At the top of a small vertical lift, one part holds the screw's bearing, the guide rods and the home switch, and stops the carriage.
- Origin: the screw's axis at the height where the carriage must stop; x to the rear, z up.
- Bearing 625 (5 × 16 × 5 mm), from z = 0 to 5. It pushes up with 105 N. A nut, 8 mm across flats, turns above it.
- Rods of 6 mm at y = ±16.5, ending at z = 7.
- Mounting plate at x = 22, with M4 bolts from behind at y = ±15, z = −6.5 and at y = 0, z = −16. They reach 7 mm out of it.
- The carriage fills x = −19 to 11.5 below z = 0.
- Switch 12.8 × 5.8 × 6.5 mm, its lower face at z = 1, its middle at x = 9, y = 28.4, with two holes 6.5 mm apart at z = 6.
- Two a year, indoors.

The bearing's push, 22 mm in front of the plate, tries to peel the block's lower end off: 105 × 22 = 2310 N mm. The block is therefore an L, a 9.5 mm thick shelf with a flange 22 mm down the plate.

A rib 18 mm wide and 9 mm deep carries the lowest bolt. Even alone it sees only 2310/(18 × 9²/6) = 9.5 MPa across the layers. It ends 1.5 mm behind the carriage, which leaves no room for a nut, so that bolt goes into a heat-set insert. The upper two have nuts in hexagonal pockets.

The bearing sits against a shoulder with a 13.5 mm opening, in which the nut turns. The rods' seats are 7.75 mm deep, so the rods don't bottom.

It is printed in PETG, upside down, so that the seats of the rods and the bearing open upward. They are then finished on the mill. A pad on the side carries the switch on two thread-forming screws.

The model, in CadQuery:

```python
"""Top block. The origin is on the screw's axis, in the face that stops the carriage."""

import math

import cadquery as cq

PLATE_T = 5
CLEAR = {2.5: 2.9, 3: 3.4, 4: 4.5, 5: 5.5}
PILOT = {2: 1.75, 2.2: 1.9, 2.9: 2.5}  # for screws that form their thread in plastic
INSERT_D = 4
PRESS = 0.05  # interference of steel in a printed seat
SCREW_X = -27
BACK = -SCREW_X - PLATE_T  # from the screw to the mounting plate
GUSSET_T = 2
ROD_D = 6
ROD_Y = 16.5
ROD_SEAT, ROD_DEPTH = ROD_D - PRESS, 7.75  # the rods end 0.75 short of the seats' floor
RODS = [(0, -ROD_Y), (0, ROD_Y)]
BEARING_OD = 16
BEARING_W = 5
BLOCK_H = 9.5
BLOCK_W = 42
BLOCK_FRONT = -15.5
BLOCK_FLANGE_T, BLOCK_FLANGE_H = 3.5, 22
BLOCK_NUT_SINK, BLOCK_NUT_COLLAR = 0.5, 2.5
BLOCK_RIB_W, BLOCK_RIB_T = 18, 9
BLOCK_SCREWS, BLOCK_RIB_SCREW = [(y, -6.5) for y in (-15, 15)], (0, -16)
SWITCH_SIZE = (12.8, 5.8, 6.5)
SWITCH_HOLES = 6.5
SWITCH_HOLES_Z = 5
SWITCH_AT, SWITCH_PAD = (9, 1), 4.5
SWITCH_SCREWS = [(SWITCH_AT[0] + s * SWITCH_HOLES / 2, SWITCH_AT[1] + SWITCH_HOLES_Z) for s in (-1, 1)]


def both(size):
    return -size / 2, size / 2


def block(x, y, z):
    """A box between two x, two y and two z."""
    return cq.Workplane("XY", origin=(x[0], y[0], z[0])).box(
        x[1] - x[0], y[1] - y[0], z[1] - z[0], centered=False
    )


flange, half = BACK - BLOCK_FLANGE_T, BLOCK_W / 2

body = block((BLOCK_FRONT, BACK), both(BLOCK_W), (0, BLOCK_H)).edges("|Z and <X").fillet(2)

# 625 against a shoulder
bearing = cq.Workplane("XY").circle((BEARING_OD - PRESS) / 2).extrude(BEARING_W)
body = body.cut(bearing).faces("<Z").edges(cq.selectors.RadiusNthSelector(-1)).chamfer(0.4)
body = body.cut(cq.Workplane("XY").circle((BEARING_OD - 2.5) / 2).extrude(BLOCK_H))

rods = cq.Workplane("XY").pushPoints(RODS).circle(ROD_SEAT / 2).extrude(ROD_DEPTH)
body = body.cut(rods).faces("<Z").edges(cq.selectors.RadiusNthSelector(1)).chamfer(0.3)
body = body.cut(cq.Workplane("XY").pushPoints(RODS).circle(3 / 2).extrude(BLOCK_H))

gusset = (
    cq.Workplane("XZ", origin=(0, half, 0))
    .polyline([(flange - 3.5, 0), (flange, -5), (flange, 0)])
    .close()
    .extrude(GUSSET_T)
)
body = (
    body.union(block((flange, BACK), both(BLOCK_W), (-BLOCK_FLANGE_H, 0)))
    .union(block((BACK - BLOCK_RIB_T, BACK), both(BLOCK_RIB_W), (-BLOCK_FLANGE_H, 0)))
    .union(gusset)
    .union(gusset.mirror("XZ"))
    .union(block((flange - BLOCK_NUT_COLLAR, flange), both(BLOCK_W - 1), (-12.5, 0)))
)

screws = cq.Workplane("YZ", origin=(flange, 0, 0)).pushPoints(BLOCK_SCREWS).circle(CLEAR[4] / 2).extrude(BLOCK_FLANGE_T)
seat = cq.Plane(origin=(flange + BLOCK_NUT_SINK, 0, 0), xDir=(0, 0, 1), normal=(-1, 0, 0))
nuts = (
    cq.Workplane(seat)
    .pushPoints([(z, y) for y, z in BLOCK_SCREWS])
    .polygon(6, 7.2 / math.cos(math.pi / 6))
    .extrude(BLOCK_NUT_SINK + BLOCK_NUT_COLLAR + 1)
)
rib_bore = cq.Workplane("YZ", origin=(BACK, *BLOCK_RIB_SCREW)).circle((INSERT_D + 1) / 2).extrude(-BLOCK_RIB_T)
body = body.cut(screws).cut(nuts).cut(rib_bore)

pad_x = [SWITCH_AT[0] + x for x in both(SWITCH_SIZE[0])]
body = body.union(block(pad_x, (half, half + SWITCH_PAD), (SWITCH_AT[1] + 0.5, BLOCK_H)))
body = body.cut(
    cq.Workplane("XZ", origin=(0, half + SWITCH_PAD, 0)).pushPoints(SWITCH_SCREWS).circle(PILOT[2] / 2).extrude(7.5)
)

spare = (-10, -half, 4.5)
result = (
    body.cut(cq.Workplane("XZ", origin=spare).circle(6.2 / 2).extrude(-3))
    .cut(cq.Workplane("XZ", origin=spare).circle(CLEAR[3] / 2).extrude(-10))
    .cut(cq.Workplane("YZ", origin=(BLOCK_FRONT, 0, 2.6)).circle(2.6 / 2).extrude(5))
)
```
